- One sheet of a hybrid stepper rotor: two stacks, each 8.5 mm long, with a magnet ring between them.
- The two stacks' teeth must stand half a tooth pitch apart. A toothed jig holds them while their glue sets.
- Shaft seat: 11.96 mm, with one flat 5.5 mm from the axis.
- Stator: 36 mm bore, teeth 0.9 mm wide at 7.2° pitch; radial gap 0.08 mm.
- Runs at up to 1,500 rpm and gives 0.42 N m.
- 680,000 sheets a year; the tool room wants as few dies as possible.

A pitch of 7.2° means 50 teeth. I make them 0.9 mm wide, like the stator's, and 0.8 mm high, on a 35.84 mm diameter that leaves the 0.08 mm gap.

The half-pitch offset could take two different sheets, and so two dies. Instead the teeth stand a quarter pitch off the bore's flat. Turned over, the same sheet is a quarter pitch off the other way, and the two stacks end up half a pitch apart. One compound die makes all 34.

The material is 0.5 mm M400-50A, as the flux changes quickly at speed; 17 sheets make 8.5 mm.

The 12 mm bore has its flat 5.52 mm from the axis, 0.02 mm clear of the shaft's. That is enough to tell the sheets which way round they go, but it leaves some play, so the jig sets the final angle. The teeth are ground to size on the shaft, where the gap is decided.

The part in CadQuery (millimetres):

```python
"""Rotor lamination."""

import cadquery as cq

SLIP = 0.02
SHEET = 0.5
ROTOR_TEETH = 50
BORE_D, AIR_GAP, TOOTH_W, TOOTH_H = 36, 0.08, 0.9, 0.8
TOOTH_PITCH = 360 / ROTOR_TEETH
ROTOR_D = BORE_D - 2 * AIR_GAP
FLAT_DEPTH = 0.5
ROTOR_BORE = 12


def rotor_outline():
    """The teeth stand a quarter pitch off the bore's flat, so a stack turned over is half a pitch off the other."""
    teeth = (
        cq.Workplane("XY")
        .polarArray(ROTOR_D / 2, 90 + TOOTH_PITCH / 4, 360, ROTOR_TEETH)
        .rect(3 * TOOTH_H, TOOTH_W)
        .extrude(SHEET)
    )
    return (
        cq.Workplane("XY")
        .circle(ROTOR_D / 2 - TOOTH_H)
        .extrude(SHEET)
        .union(teeth)
        .intersect(cq.Workplane("XY").circle(ROTOR_D / 2).extrude(SHEET))
    )


def rotor_bore():
    flat = (
        cq.Workplane("XY")
        .center(0, ROTOR_BORE / 2 + SLIP)
        .rect(ROTOR_BORE, 2 * FLAT_DEPTH)
        .extrude(SHEET)
    )
    return cq.Workplane("XY").circle(ROTOR_BORE / 2).extrude(SHEET).cut(flat)


def make_rotor_lamination():
    return rotor_outline().cut(rotor_bore())


result = make_rotor_lamination()
```
